Copper wire of 1.4 mm diameter is wound tightly through a ring core whose end faces are bare strip edges, and this part protects the wire there. It lies on an end face of 116.8 mm inside and 129.2 mm outside diameter, under a 0.3 mm film wrap, and may stand at most 2 mm above that face; it must insulate and be rated V-0. Each core needs one at both ends, which makes 60,000 a year.

The wire needs a round edge to bend on, and the steel has none. A ring of flame-retardant polypropylene covers the core's face exactly, 6.2 mm wide, so nothing overhangs the bore that the winding shuttle passes through.

It is 1.4 mm thick, with a 1.2 mm radius on both upper edges. With the wrap over it, the wire bends on 1.5 mm. The strain in its outer fibre is 0.7 / (1.5 + 0.7) = 32%, which soft copper wire can take but with little to spare. A collar under 1.2 mm thick would have to have a smaller radius and strain it more.

The part is injection moulded. The mould parts at the flat face, so the witness line stays off the radii, and the gate is at the outer rim. The wrap holds the collar in place, so it needs no clips or pins.

The part in build123d (millimetres):

```python
"""Core collar."""

from build123d import *

CORE_R = 61.5
CORE_BUILD = 6.2
COLLAR_T, COLLAR_R = 1.4, 1.2  # over the strip's edges: the wire bends round more than its own diameter

with BuildPart() as collar:
    Cylinder(CORE_R + CORE_BUILD / 2, COLLAR_T, align=(Align.CENTER, Align.CENTER, Align.MIN))
    Hole(CORE_R - CORE_BUILD / 2)
    fillet(edges().group_by(Axis.Z)[-1], COLLAR_R)

result = collar.part
```
